Water leaves a pool cleaner's dirt tray through this filter, which must stop sand coarser than 0.2 mm. It is held in a plastic frame that is moulded over it: measured from the frame's centre, the frame's windows reach out to ±86 mm one way and ±117 mm the other within an octagon, and in to a 58.8 mm circle, while a lip on its underside leaves 181.4 x 243.4 mm free and a round sleeve of 48.9 mm stands in the middle. The hot plastic presses on its edges in the mould, it is rinsed by hand after use, it lies in chlorinated water all season, and 50,000 are needed a year.

The filter needs fine, even openings and must lie flat in a mould, so I take woven polyester with 0.2 mm openings, 0.5 mm thick. A moulded or punched sheet could not have holes that fine with as much open area.

The outline is an octagon of 180.6 x 242.6 mm with rounded corners. It lies 0.4 mm inside the frame's lip on the straight sides, so the mould can close without pinching it. On those sides it reaches 4.3 mm under the frame's border, which gives the plastic enough cloth to hold; on the slanted corners it is a little over 2 mm.

The middle hole is 49.4 mm across. That clears the sleeve by 0.25 mm all round and leaves 4.7 mm under the inner ring.

Both cuts are made in one stroke of a steel-rule die, which is cheap. The edges need no hem, because the frame will cover them all.

CAD program (CadQuery, mm):

```python
"""Screen mesh."""

import cadquery as cq

SPIGOT_D = 40.8
TRAY_PLAN = ((95, 68), (46, 126))
TRAY_R = 14
TRAY_WALL = 2.9
MESH_T = 0.5
SCREEN_LIP = 1.8
SIGNS = ((1, 1), (-1, 1), (-1, -1), (1, -1))


def octagon(plan):
    return [(sx * x, sy * y) for sx, sy in SIGNS for x, y in plan[:: sx * sy]]


MESH_INSET = TRAY_WALL + SCREEN_LIP
MESH_OUTLINE = octagon([(x - MESH_INSET, y - MESH_INSET) for x, y in TRAY_PLAN])
MESH_HOLE = SPIGOT_D + 8.6

# woven polyester with 0.2 mm openings, drawn as a closed sheet
mesh = (
    cq.Workplane("XY")
    .polyline(MESH_OUTLINE)
    .close()
    .extrude(MESH_T)
    .edges("|Z")
    .fillet(TRAY_R - MESH_INSET)
    .faces(">Z")
    .workplane(origin=(0, 0, MESH_T))
    .hole(MESH_HOLE)
)

result = mesh
```
